Each planet gear of a small gearbox turns on a pin held between two steel plates.

- Gear: 12 mm wide, with a drawn-cup needle bearing for an 8 mm journal. The needles, 10 mm long overall, have no inner ring.
- On each side of the gear runs a thrust washer, 8 x 14 x 0.5 mm.
- The gear needs about 0.3 mm of end play in all.
- Plates: one 8 mm thick, one 5 mm, each with a reamed 6 mm hole, countersunk to 6.6 mm on the gear's side to clear the corner at the foot of a shoulder. Nothing else sets the distance between them.
- Load: 160 N across the middle at peak torque; the gear turns on the pin at 2,865 rpm, in grease for life.
- Three in each gearbox, 9,000 a year.

Since the needles run straight on the pin, its middle is a bearing race: 100Cr6, hardened through and ground to 8 mm.

The pin also has to space the plates, so it has shoulders. The middle is 12 + 2 x 0.5 + 0.3 = 13.3 mm long. Both plates are pressed home against it, and the end play comes from one turned length, with no gauge at assembly.

The ends are 6.03 mm, a light press fit, and 5 mm long. That fills the thinner plate exactly, and with equal ends the pin can go in either way round. Small chamfers start the press fit.

Strength is ample. With 160 N in the middle of 13.3 mm, bending is 160 x 13.3 / 4 / 50 = 11 MPa, so one pin could carry the whole load if the planets shared it badly.

The model, in build123d:

```python
"""Planet pin."""

import math
from build123d import *

SHAFT_EDGE = 0.3
LIGHT_PRESS = 0.03
GEAR_W = 12
PIN_D = 8
PIN_HOLE_D = 6
PIN_END_L = 5
THRUST_T = 0.5
END_PLAY = 0.15
PIN_BODY_L = GEAR_W + 2 * (THRUST_T + END_PLAY)  # both plates are pressed home on its shoulders


def half_section(points):
    """Half of a turned section, from (diameter, z) corners; a third figure is a corner's radius."""
    with BuildSketch(Plane.XZ) as section:
        Polygon(*[(p[0] / 2, p[1]) for p in points], align=None)
        for d, z, radius in [p for p in points if len(p) > 2]:
            fillet(section.vertices().sort_by_distance((d / 2, z, 0))[0], radius)
    return section.sketch


def stepped(steps):
    """(diameter, z) corners of a stepped shaft that starts at z = 0, each outer edge chamfered; a step's third figure adds to its chamfer."""
    corners, start = [], 0
    for i, (d, end, *more) in enumerate(steps):
        before, after = steps[i - 1][0] if i else 0, steps[i + 1][0] if i + 1 < len(steps) else 0
        rise, fall = [min(SHAFT_EDGE + sum(more), (d - other) / 2) for other in (before, after)]
        corners += [(d - 2 * rise, start), (d, start + rise)] if rise > 0 else [(d, start)]
        corners += [(d, end - fall), (d - 2 * fall, end)] if fall > 0 else [(d, end)]
        start = end
    return [p for p, q in zip(corners, [None, *corners]) if q is None or math.dist(p, q) > 1e-6]


def planet_pin_steps():
    end = PIN_HOLE_D + LIGHT_PRESS
    return [(end, PIN_END_L), (PIN_D, PIN_END_L + PIN_BODY_L), (end, 2 * PIN_END_L + PIN_BODY_L)]


steps = planet_pin_steps()
with BuildPart() as pin:
    revolve(half_section([(0, 0), *stepped(steps), (0, steps[-1][1])]), Axis.Z)

result = pin.part
```
